Design the lid of a steel tool box that is carried by a handle on this lid; 100,000 a year. Take the rim's top as zero height and the box's middle as the other datum. The rim is 329.8 x 133.8 mm with 20.9 mm corners, dips 0.8 mm at the front middle, and is painted 0.07 mm thick. The hinge is a 2 mm wire, 65.1 mm behind the middle and 5.3 mm down, held by seven body knuckles 18 mm wide at 38 mm pitch. The rear wall's face is 62.2 mm behind the middle; the lid must stop on it somewhat past upright. In front, a latch loop of 2.5 mm wire, 26.5 mm clear between its legs, pulls down with up to 160 N on a line 70 mm from the middle and 4.4 mm down. Two handle anchors need flat lands from 57 to 82 mm either side of the middle, 20 mm wide, and lift with 79 N each at proof load. Tools may stand 10 mm above the rim.

One drawn shell of 0.8 mm DC01 carries hinge, stop and latch hook, so nothing but the anchors is added.

- **Panel:** sunk 1.5 mm inside a raised border, which stiffens it against the handle. The metal beside the anchors' welds remains the weak spot at proof load.
- **Edge:** a ledge lies on the rim, and a 5 mm skirt clears it by 0.8 mm.
- **Keeper:** an upturned hook 19 mm wide, with a trough of 1.45 mm radius for the loop's wire. Its root widens to 24 mm, which still passes between the loop's legs, and two darts stiffen the ledge above.
- **Hinge:** eight knuckles, 19.2 mm wide, with a 2.6 mm bore. The 0.3 mm of play lets the painted ledge settle on the painted rim.
- **Stop:** five beads between the knuckles meet the rear wall at 102 degrees.

The part in CadQuery (millimetres):

```python
"""Lid. Z counts from the underside of the box, so the rim's top is at Z = 67.7; the front is at -Y."""

from math import atan2, cos, radians, sin, tan
import cadquery as cq

SHEET = 0.8  # body and lid
LOOP_WIRE = 2.5
PLAY, END_PLAY = 0.6, 0.4  # of a painted pivot: on its diameter, and at each end
CURL_PLAY = 0.4  # of the loop in its keeper
CORNER_X, CORNER_Y = 144, 46
FLOOR_R, BAND_R, LID_R, SKIRT_R = 2, 16.2, 17, 22.5
BAND_Y, SKIRT_Y = (CORNER_Y + r for r in (BAND_R, SKIRT_R))
SKIRT_Z, LEDGE_Z, PANEL_Z, LID_Z = 63.5, 68.5, 83.5, 85
TOP_FILLET, LEDGE_FILLET, BORDER, PANEL_SLOPE = 3, 2, 7, 2.2
RIM_R = SKIRT_R - SHEET - 0.8
KEEPER_W, KEEPER_LIP, SEAT_R = 19, 2, (LOOP_WIRE + CURL_PLAY) / 2
KEEPER_ROOT_W = 24  # it widens into the skirt, behind the loop's bar
SEAT_Y = SKIRT_Y + SEAT_R
DART_PITCH, DART_R, DART_TILT, DART_DEPTH = 10, 3.5, 18, 0.6
SLACK = PLAY / 2  # at its stop the open lid is pressed back this far on the hinge wire
HINGE_PIN_D = 2
CURL = 280
CURL_BEND = 0.8
HINGE_Y, HINGE_Z = CORNER_Y + RIM_R - SHEET - HINGE_PIN_D / 2, SKIRT_Z - HINGE_PIN_D / 2 - 0.1  # the wire goes in under the skirt
KNUCKLES, KNUCKLE_PITCH, BODY_KNUCKLE_W, TAB_SLOT = 7, 38, 18, 1  # the body's; each lies between two of the lid's
LID_KNUCKLE_W = KNUCKLE_PITCH - BODY_KNUCKLE_W - 2 * END_PLAY
LID_OPEN = 102
BEADS, BEAD_R, BEAD_W = KNUCKLES - 2, 1.5, KNUCKLE_PITCH - LID_KNUCKLE_W - 2 * TAB_SLOT
BEAD_Y = SKIRT_Y + BEAD_R
BEAD_Z = HINGE_Z + (BAND_Y + BEAD_R + SHEET - HINGE_Y - SLACK - (BEAD_Y - HINGE_Y) * cos(radians(LID_OPEN))) / sin(radians(LID_OPEN))


def rounded_section(corners):
    """A closed section beside the lid's corner axis; each corner is (r, z, fillet)."""
    points = [cq.Vector(r, z) for r, z, _ in corners]
    section = cq.Workplane("XZ", origin=(CORNER_X, 0, 0)).moveTo(points[0].x, points[0].y)
    for i in range(1, len(corners)):
        point, radius = points[i], corners[i][2]
        if radius == 0:
            section = section.lineTo(point.x, point.y)
            continue
        back = (points[i - 1] - point).normalized()
        ahead = (points[(i + 1) % len(points)] - point).normalized()
        half = back.getAngle(ahead) / 2
        start = point + back * (radius / tan(half))
        middle = point + (back + ahead).normalized() * (radius / sin(half) - radius)
        end = point + ahead * (radius / tan(half))
        section = section.lineTo(start.x, start.y).threePointArc(middle, end)
    return section.close()


def shell(section):
    """A drawn shell: the section of its wall runs round a flat middle."""
    x, y = CORNER_X + FLOOR_R, CORNER_Y + FLOOR_R
    middle = (
        cq.Workplane("XY", origin=(0, 0, PANEL_Z - SHEET))
        .moveTo(x, 0)
        .lineTo(x, CORNER_Y)
        .tangentArcPoint((-FLOOR_R, FLOOR_R))
        .lineTo(-CORNER_X, y)
        .tangentArcPoint((-FLOOR_R, -FLOOR_R))
        .lineTo(-x, -CORNER_Y)
        .tangentArcPoint((FLOOR_R, -FLOOR_R))
        .lineTo(CORNER_X, -y)
        .tangentArcPoint((FLOOR_R, FLOOR_R))
        .close()
    )
    wall = section.sweep(middle.val(), transition="transformed")
    return middle.extrude(SHEET).union(wall)


def tabs(section, width, count):
    """A row of tabs along the hinge."""
    tab = section.extrude(width).translate((-width / 2, 0, 0)).val()
    return cq.Workplane("XY").rarray(KNUCKLE_PITCH, 1, count, 1).eachpoint(lambda loc: tab.moved(loc))


def lid_section():
    h, border = SHEET / 2, LID_R - BORDER
    shift = h * tan(atan2(LID_Z - PANEL_Z, PANEL_SLOPE) / 2)
    return rounded_section([
        # outside
        (FLOOR_R, PANEL_Z, 0),
        (border - PANEL_SLOPE - shift, PANEL_Z, TOP_FILLET - h),
        (border - shift, LID_Z, TOP_FILLET + h),
        (LID_R, LID_Z, TOP_FILLET),
        (LID_R, LEDGE_Z, LEDGE_FILLET - SHEET),
        (SKIRT_R, LEDGE_Z, LEDGE_FILLET),
        (SKIRT_R, SKIRT_Z, 0),
        # inside
        (SKIRT_R - SHEET, SKIRT_Z, 0),
        (SKIRT_R - SHEET, LEDGE_Z - SHEET, LEDGE_FILLET - SHEET),
        (LID_R - SHEET, LEDGE_Z - SHEET, LEDGE_FILLET),
        (LID_R - SHEET, LID_Z - SHEET, TOP_FILLET - SHEET),
        (border + shift, LID_Z - SHEET, TOP_FILLET - h),
        (border - PANEL_SLOPE + shift, PANEL_Z - SHEET, TOP_FILLET + h),
        (FLOOR_R, PANEL_Z - SHEET, 0),
    ])


def darts(radius):
    """The two tilted cylinders that shape the darts."""
    y = DART_DEPTH - LEDGE_FILLET - DART_R
    return (
        cq.Workplane("XY")
        .pushPoints([(-DART_PITCH / 2, y), (DART_PITCH / 2, y)])
        .cylinder(12, radius)
        .rotate((0, 0, 0), (1, 0, 0), -DART_TILT)
        .translate((0, LEDGE_FILLET - SKIRT_Y, LEDGE_Z - LEDGE_FILLET))
    )


def lid_pan():
    """The lid's shell, with two darts pressed into the edge of its ledge."""
    return (
        cq.Workplane("XY")
        .box(2 * KEEPER_W, 5, 10, centered=(True, False, False))
        .edges("|X")
        .fillet(LEDGE_FILLET - SHEET / 2)
        .translate((0, SHEET / 2 - SKIRT_Y, LEDGE_Z - SHEET / 2 - 10))
        .intersect(darts(DART_R + SHEET))
        .union(shell(lid_section()))
        .cut(darts(DART_R))
    )


def keeper_section():
    outer = SEAT_R + SHEET
    return (
        cq.Workplane("YZ")
        .moveTo(-SEAT_Y + outer, SKIRT_Z)
        .threePointArc((-SEAT_Y, SKIRT_Z - outer), (-SEAT_Y - outer, SKIRT_Z))
        .lineTo(-SEAT_Y - outer, SKIRT_Z + KEEPER_LIP)
        .lineTo(-SEAT_Y - SEAT_R, SKIRT_Z + KEEPER_LIP)
        .lineTo(-SEAT_Y - SEAT_R, SKIRT_Z)
        .threePointArc((-SEAT_Y, SKIRT_Z - SEAT_R), (-SEAT_Y + SEAT_R, SKIRT_Z))
        .close()
    )


def lid_knuckle_section():
    """The wire has play all round, so that the coated ledge lands on the coated rim without straining the hinge."""
    inner = (HINGE_PIN_D + PLAY) / 2
    outer = inner + SHEET
    bend = CURL_BEND + SHEET
    z = HINGE_Z - outer

    def on_curl(radius, turn):
        angle = radians(-90 - turn)
        return HINGE_Y + radius * cos(angle), HINGE_Z + radius * sin(angle)

    return (
        cq.Workplane("YZ")
        .moveTo(SKIRT_Y, SKIRT_Z)
        .lineTo(SKIRT_Y, z + bend)
        .tangentArcPoint((-bend, -bend))
        .lineTo(HINGE_Y, z)
        .threePointArc(on_curl(outer, CURL / 2), on_curl(outer, CURL))
        .lineTo(*on_curl(inner, CURL))
        .threePointArc(on_curl(inner, CURL / 2), (HINGE_Y, z + SHEET))
        .lineTo(SKIRT_Y - bend, z + SHEET)
        .tangentArcPoint((CURL_BEND, CURL_BEND))
        .lineTo(SKIRT_Y - SHEET, SKIRT_Z)
        .close()
    )


def bead_section():
    outer = BEAD_R + SHEET
    return (
        cq.Workplane("YZ")
        .moveTo(SKIRT_Y - SHEET, SKIRT_Z)
        .lineTo(SKIRT_Y - SHEET, BEAD_Z)
        .threePointArc((BEAD_Y, BEAD_Z - outer), (BEAD_Y + outer, BEAD_Z))
        .lineTo(BEAD_Y + BEAD_R, BEAD_Z)
        .threePointArc((BEAD_Y, BEAD_Z - BEAD_R), (SKIRT_Y, BEAD_Z))
        .lineTo(SKIRT_Y, SKIRT_Z)
        .close()
    )


def lid_pressing():
    """The lid with its keeper and its stop beads."""
    side = [(KEEPER_ROOT_W / 2, 0), (KEEPER_ROOT_W / 2, -SKIRT_Y), (KEEPER_W / 2, -SEAT_Y), (KEEPER_W / 2, -2 * SEAT_Y)]
    plan = cq.Workplane("XY").polyline(side + [(-x, y) for x, y in reversed(side)]).close().extrude(LID_Z)
    keeper = keeper_section().extrude(KEEPER_ROOT_W).translate((-KEEPER_ROOT_W / 2, 0, 0)).intersect(plan)
    return lid_pan().union(keeper).union(tabs(bead_section(), BEAD_W, BEADS))


result = lid_pressing().union(tabs(lid_knuckle_section(), LID_KNUCKLE_W, KNUCKLES + 1))
```
